- Closes one end of a flat linear table module on a benchtop robot. The same piece serves both ends of two modules.
- Datum: the module's middle and its underside, which rests on a deck. The module is 114 mm wide and 26 mm high.
- The lower body has two M3 threads in its end face, 43 mm either side of the middle and 5 mm up.
- The cover above is a separate length. A slot for the moving table parts it from the body along both sides, so nothing else holds it. Its M3 threads are 51.5 mm either side and 21 mm up.
- All threads are 8.5 mm deep.
- The cover weighs 0.54 kg, shared by two ends, and hands may lean on it.
- 800 pieces a year.

This cap is more than a lid: it is the only link between body and cover. The lower pair of screws fixes it to the body, and the upper pair carries the cover. Each cap bears about 2.7 N of cover weight, so leaning hands and stiffness set the thickness, not the weight.

I take 3 mm aluminium sheet, 5052-H32, cut by laser and painted black. There is nothing to bend or mill. An M3 × 10 screw passes the sheet and still has 7 mm in the thread.

The cap is as wide as the module, 114 mm, but 25.5 mm high, so its upper edge stays 0.5 mm under the cover's top and does not stand proud. The corners have a radius of 1 mm.

The four holes are 3.6 mm. That leaves 0.3 mm of play all round, enough to level the cover before the screws are tightened. The hole pattern is symmetrical, so one piece fits front and rear.

CAD program (CadQuery, mm):

```python
"""Y end cap, drawn lying flat: y is the height above the deck, z points outward from the module's end face."""

import cadquery as cq

Y_HALF = 57
Y_H = 26
Y_CAP_T = 3
Y_BODY_PORT = (43, 5)
Y_COVER_PORT = (51.5, 21)
BOTH = (-1, 1)

Y_CAP_HOLES = [(s * x, z) for s in BOTH for x, z in (Y_BODY_PORT, Y_COVER_PORT)]

cap = (
    cq.Workplane("XY")
    .box(2 * Y_HALF, Y_H - 0.5, Y_CAP_T, centered=(True, False, False))
    .edges("|Z")
    .fillet(1)
    .cut(cq.Workplane("XY").pushPoints(Y_CAP_HOLES).circle(1.8).extrude(Y_CAP_T))
)

result = cap
```
